A satellite's 136 MHz aerial folds at its root and again at a knuckle, and this is the straight length between the two hinges. Each hinge fitting offers a 6 mm spigot, 12 mm long, on a common axis; the shoulders behind the spigots are 290 mm apart. The fittings are 9.5 mm high there. The part must carry the radio current from one fitting to the other. With the satellite spinning at 160 rpm, the aerial bends it at its root with about 1.5 N m. It works in vacuum and sunlight, and twelve are needed a year.

The job is a stiff conductor with a socket at each end, so plain bar will do. I saw 9.525 mm (3/8 inch) 6061 to 290 mm, which matches the height of the fittings, and drill both ends.

Each hole is 6.1 mm across and 12.5 mm deep. That leaves a 0.05 mm film of conductive epoxy round the spigot and lets the shoulder, not the spigot's end, set the length. The wall round the hole is 1.7 mm. Its section modulus is about 70 mm³, so 1.5 N m gives 21 MPa, far below what 6061 bears.

A tube would save some grams, but its bore would have to suit the spigots at both ends. Solid bar lets me drill exactly the hole I want, with no inserts.

The part in build123d (millimetres):

```python
"""Antenna rod."""

from build123d import *

BOND = 0.1  # room for adhesive in a round seat
EDGE_BREAK = 0.4  # chamfer on a cut edge that a hand meets
ANTENNA_D = 9.525
ANTENNA_JOINT, INSULATOR_TOP = 345, 16
FERRULE_L = 12
AERIAL_TONGUE_L = 15
SPIGOT_D = 6
SPIGOT_L = 12
ANTENNA_ROOT = INSULATOR_TOP + FERRULE_L
FLIP = Rot(180, 0, 0)


def outline(*points, on=Plane.XY, rounds=None, breaks=()):
    """A face through points. A third number is the radius of the arc that arrives there, positive clockwise; rounds gives corners their radius, and breaks lists those that are chamfered."""
    with BuildSketch() as sketch:
        with BuildLine():
            for a, b in zip(points, points[1:] + points[:1]):
                RadiusArc(a[:2], b[:2], b[2]) if len(b) == 3 else Line(a[:2], b[:2])
        make_face()
        for k, radius in (rounds or {}).items():
            fillet(sketch.vertices().sort_by_distance(points[k][:2])[0], radius)
        for k in breaks:
            chamfer(sketch.vertices().sort_by_distance(points[k][:2])[0], EDGE_BREAK)
    face = sketch.face()
    return on * (face if face.normal_at().Z > 0 else -face)


def section(*points, rounds=None, breaks=()):
    """Half the section of a round piece, as (radius, height)."""
    return outline(*points, on=Plane.XZ, rounds=rounds, breaks=breaks)


def cut(places, *points):
    with Locations(*places):
        add(Solid.revolve(section(*points), 360, Axis.Z), mode=Mode.SUBTRACT)


def drill(places, d, depth, point=False, above=1):
    cut(places, (0, above), (d / 2, above), (d / 2, -depth), (0, -depth - 0.3 * d * point))


def rod(d, length, z=0, mode=Mode.ADD):
    with Locations((0, 0, z)):
        Cylinder(d / 2, length, align=(Align.CENTER, Align.CENTER, Align.MIN), mode=mode)


ROD_FROM = ANTENNA_ROOT + AERIAL_TONGUE_L
ANTENNA_ROD_L = ANTENNA_JOINT - FERRULE_L - ROD_FROM

with BuildPart() as antenna:
    rod(ANTENNA_D, ANTENNA_ROD_L)
    drill([FLIP, Pos(0, 0, ANTENNA_ROD_L)], SPIGOT_D + BOND, SPIGOT_L + 0.5, point=True)

result = antenna.part
```
